The mouth of an underwater suction funnel ends in a bare edge of 2 mm stainless sheet, which would cut netting and scrape fish. The edge needs a smooth border that also keeps the mouth in shape. Measured from the mouth's centre, the sheet's outside has two straight runs from x = -153 to 153 at y = ±148, joined by semicircles of 148 mm radius. The border sits in front of the edge and is joined to it all round. It slides over netting, and on deck a 7 kg fish may lie on it. The mouth faces 22° down, and the ground is 10 mm below the lowest point of the sheet's edge. Twelve a year are needed, for sea water.

A round rod has no edge to catch a mesh, and it stiffens thin sheet. I use 6 mm 316, which welds to the funnel and lasts in sea water. It is three times the sheet's thickness, so it covers the cut edge from in front, and it stays clear of the ground.

The rod's centre line has a radius of 149 mm at the ends. Its inner side is then at 146 mm, level with the inside of the 2 mm sheet, while outside it stands 4 mm proud as a bumper. Being round, it leaves a groove up to about 3 mm wide between itself and the sheet on the inside, where the sheet's cut corner could still scrape fish. The weld must fill this groove all round and be ground flush, so that fish meet no step.

It is bent in one piece from about 1.55 m of rod: two half turns with straight runs between them. The ends meet in the middle of the lower straight with a 0.4 mm gap, away from the bends, and are welded shut there.

CAD program (OpenSCAD, mm):

```openscad
// Rim. The origin is on the mouth's axis, level with the rod's centre line: the sheet's edge is 3 mm behind it. y is up.

$fn = 96;

MOUTH_R = 148;
MOUTH_FLAT = 153;
RIM_D = 6;
RIM_R = MOUTH_R + 1;
RIM_GAP = 0.4;
eps = 0.01;

module rod(x0, x1, y)
    translate([x0, y, 0])
        rotate([0, 90, 0])
            cylinder(d = RIM_D, h = x1 - x0);

module bend()
    translate([MOUTH_FLAT, 0, 0])
        rotate([0, 0, -90])
            rotate_extrude(angle = 180, $fn = 360)
                translate([RIM_R, 0])
                    circle(d = RIM_D, $fn = 96);

module rim()
    union() {
        rod(RIM_GAP / 2, MOUTH_FLAT + eps, -RIM_R);
        bend();
        rod(-MOUTH_FLAT - eps, MOUTH_FLAT + eps, RIM_R);
        rotate([0, 0, 180]) bend();
        rod(-MOUTH_FLAT - eps, -RIM_GAP / 2, -RIM_R);
    }

rim();
```
